Design the front pane of a laboratory balance's control panel. The panel slopes at 17.5 degrees. A touch display and a touch key are bonded behind the pane with black film, and users press it with a fingertip all day and wipe it with 70 % ethanol.

Datum: the panel's centre line (x) and its upper bend line (y, up the slope).
- The housing's recess has sides at x ±104.8 mm, and an upper edge curving from y -30.2 at the sides to -17.7 in the middle. Its depth will follow your thickness.
- A trim closes the lower side. Its inner edge curves from y -97.1 near the sides to -109.1 in the middle.
- A bubble level 12 mm across is lowered vertically through the pane, last of all, at x 87, y -47, taken 1.25 mm below the panel's face. A well in the housing fixes its place.

4,000 a year.

Soda-lime glass resists ethanol and scratching, and a touch sensor reads through it. The pane is cut from 2 mm sheet, core-drilled and ground on its edges. It stays clear; the film behind makes it black.

The outline follows the recess with a 0.3 mm gap at sides and top, and 0.1 mm at the trim, which guards the lower edge. That gives a pane 209 mm wide. Corners have a 1 mm radius, as sharp ones chip.

The hole is sized by the slope and by the pane's play. An upright 12 mm level crossing a pane tilted by 17.5 degrees needs 12 / cos 17.5° + 2 x tan 17.5° = 13.2 mm along the slope.

A 13.5 mm hole would be too tight. It would leave the level 0.07 mm at the upper edge and 0.22 mm at the lower one, but the pane can sit 0.3 mm high in its recess, which would put the lower edge 0.08 mm into the level's path before any error in drilling. So the hole is 14.5 mm, which leaves 0.42 mm there with the pane at its highest. Just over 10 mm of glass remains between the hole and the side edge. The film's designer is asked for a 14.5 mm hole too.

The model, in CadQuery:

```python
"""Glass."""

import cadquery as cq

GLASS_W = 209
GLASS_T = 2
GLASS_TOP, GLASS_FOOT = (-30.5, -18), (-97, -109)  # at the corners, in the middle
LEVEL_AT, LEVEL_HOLE = (87, -47), 14.5  # room for the slope and the pane's play

half = GLASS_W / 2

glass = (
    cq.Workplane("XY")
    .moveTo(-half, GLASS_TOP[0])
    .threePointArc((0, GLASS_TOP[1]), (half, GLASS_TOP[0]))
    .lineTo(half, GLASS_FOOT[0])
    .threePointArc((0, GLASS_FOOT[1]), (-half, GLASS_FOOT[0]))
    .close()
    .extrude(-GLASS_T)
    .edges("|Z")
    .fillet(1)
    .faces(">Z")
    .workplane(origin=(*LEVEL_AT, 0))
    .hole(LEVEL_HOLE)
)

result = glass
```
